Closes the equipment bay in a rescue buoy's deck. Datum: centre of the ledge it rests on, y aft, z up (mm).
- Recess: 267 across, 7 deep, with a radius of 1.5 at its foot; bay opening 210.
- Twelve M5 threads on a 244 circle, the first 15° off the x axis.
- Seal: O-ring 218 x 4, flat on the ledge; it must stay in the lid when this is lifted.
- A 19 mm push button at (0, 87), its nut turned from below with a 22 mm socket spanner. Its seal outside is 36 across.
- Below: screw heads at z -8.9 over the middle of the bay. Two soft pump leads, 5 thick, reach z -8.0 across the middle and z -6.8 near (-76, 15).
- Load: 400 N from a hand or knee, on a patch 80 across.
- Radio and satellite aerials lie underneath.
- IP68, salt water, strong sun, -10 to 55 °C. 500 a year.

Aerials underneath rule out metal, and years of sun favour ASA, injection moulded.

The lid is 264 mm across and 7 mm thick at its rim, flush with the deck. A solid disc would sink and warp as it cools, so the skin is 3.5 mm over a grid of nine ribs each way at about 18 mm pitch. The ribs are 2.1 mm thick and hang 6 mm below the ledge, inside a ring that clears the bay's wall. Under 400 N I estimate 18 MPa in them and 2.3 mm of sag. The screws below are 2.9 mm away, so this is tight and must be tested. The pump leads are nearer, 2.0 mm away in the middle and 0.8 mm near (-76, 15), and the sagging ribs would press on them. Both leads must be tied down to z -8.9 or lower before the lid goes on. I ask the wiring's designer to lay them so: 0.9 mm lower in the middle and 2.1 mm lower near (-76, 15), with shorter lugs if their bends get too tight. The sagging ribs then clear them by 0.6 mm, as they do the screws.

The seal's groove is 3.1 mm deep and squeezes the 4 mm ring by 22 per cent. Pairs of small pips pinch the ring so that it stays in the lid.

Ring and ribs stop short round the button, to let the socket spanner in. The screw holes are slots, which allow for shrinkage of lid and hull. So does the 1.5 mm chamfer on the rim's lower edge. A sharp edge would clear the radius at the recess's foot by only 0.05 mm. If the recess then came out 1 mm smaller in radius, the lid would ride up 0.3 mm and the seal's squeeze would fall to about 14 per cent. With the chamfer the lid lies flat on the ledge until the recess is 1.5 mm smaller in radius, when its wall meets the rim.

The model, in CadQuery:

```python
"""Hatch lid."""

import math
import cadquery as cq

UNDER_HEAD = 4  # thickness of lid left under a screw's head
M5_LOOSE, SCREW_SLOT = 6, 3  # width of the screw slots, and distance between their end centres; they leave room for the mouldings' shrinkage
LID_R, LID_T, LID_SKIN, LID_RIB, LID_RIB_DEEP, LID_RIB_R = 132, 7, 3.5, 2.1, 6, 102
LID_RIBS, LID_RIB_PITCH = 9, 18  # 400 N on a patch of 80 gives 18 MPa in the ribs, and 2.3 of sag
SEAL_BORE, SEAL_CORD, SEAL_GROOVE = 218, 4, (5.4, 3.1)
SEAL_PIPS, PIP_D, PIP_GAP = 24, 2.6, 3.5  # pairs of pips in the groove's walls pinch the ring, so that it stays in the lid
HATCH_SCREWS, HATCH_SCREW_R = 12, 122
BUTTON_Y = 87
BUTTON_D = 19
BUTTON_RIB = BUTTON_Y - 17  # the last cross rib leaves room for a 22 mm socket spanner on the button's nut
DRAFT = 1
EDGE = 0.5
RIM_EDGE = 1.5  # chamfer under the rim; it clears the radius at the recess's foot, even if the hull shrinks more
SIDES = (1, -1)


def lean(height, angle=DRAFT):
    return height * math.tan(math.radians(angle))


def turned(*points):
    """Round piece from its half section (radius, z)."""
    return cq.Workplane("XZ").polyline(points).close().revolve(360, (0, 0, 0), (0, 1, 0))


def level(z):
    return cq.Workplane("XY", origin=(0, 0, z))


under, seal_r, (groove_w, groove_deep) = LID_T - LID_SKIN, (SEAL_BORE + SEAL_CORD) / 2, SEAL_GROOVE

lid = turned((0, under), (LID_R - 2.9, under), (LID_R - 2.7, 0), (LID_R - RIM_EDGE, 0), (LID_R, RIM_EDGE), (LID_R - 0.2, LID_T - 1), (LID_R - 1.2, LID_T), (0, LID_T))
for r in (seal_r - groove_w / 2 - 2.2, seal_r + groove_w / 2):
    lid = lid.union(turned((r, 0), (r + 2.2, 0), (r + 2.3, under), (r - 0.1, under)))
lid = lid.union(
    level(groove_deep)
    .circle(seal_r + (groove_w + 1) / 2)
    .circle(seal_r - (groove_w + 1) / 2)
    .extrude(under - groove_deep)
)
lid = lid.union(
    level(under)
    .polarArray(HATCH_SCREW_R, 180 / HATCH_SCREWS, 360, HATCH_SCREWS)
    .circle(8.2)
    .extrude(-under, taper=2 * DRAFT)
)
for s in SIDES:
    lid = lid.union(
        level(under)
        .polarArray(seal_r + s * (PIP_GAP + PIP_D) / 2, 180 / SEAL_PIPS, 360, SEAL_PIPS)
        .circle(PIP_D / 2)
        .extrude(EDGE - under, taper=DRAFT)
    )

# A ring, and a grid of ribs that run right across it; the ring and the middle rib stop short of the button
tip = LID_RIB / 2 - lean(under + LID_RIB_DEEP)
rib = [(-tip, -LID_RIB_DEEP), (tip, -LID_RIB_DEEP), (LID_RIB / 2, under), (-LID_RIB / 2, under)]
lid = lid.union(turned(*[(LID_RIB_R + x, z) for x, z in rib]))
lid = lid.cut(
    level(-LID_RIB_DEEP)
    .center(0, (LID_RIB_R + LID_RIB) / 2)
    .rect(2 * (LID_RIB_PITCH - tip), LID_RIB_R + LID_RIB)
    .extrude(under + LID_RIB_DEEP, taper=DRAFT)
)
places = [LID_RIB_PITCH * (k - (LID_RIBS - 1) / 2) for k in range(LID_RIBS)]
grid = cq.Workplane("XY")
for place in places:
    for plane, at, reach in (("YZ", min(place, BUTTON_RIB), LID_RIB_R), ("XZ", place, LID_RIB_R if place else BUTTON_RIB)):
        half = math.sqrt(LID_RIB_R**2 - at**2)
        start = min(half, reach)
        grid = grid.union(
            cq.Workplane(plane)
            .workplane(offset=-start)
            .polyline([(at + x, z) for x, z in rib])
            .close()
            .extrude(start + half)
        )
lid = lid.union(grid)

lid = lid.cut(level(0).center(0, BUTTON_Y).circle((BUTTON_D + 0.2) / 2).extrude(LID_T))
for width, floor in ((M5_LOOSE, 0), (10.6, UNDER_HEAD)):
    lid = lid.cut(
        level(LID_T)
        .polarArray(HATCH_SCREW_R, 180 / HATCH_SCREWS, 360, HATCH_SCREWS)
        .slot2D(SCREW_SLOT + width, width)
        .extrude(floor - LID_T, taper=DRAFT)
    )

result = lid
```
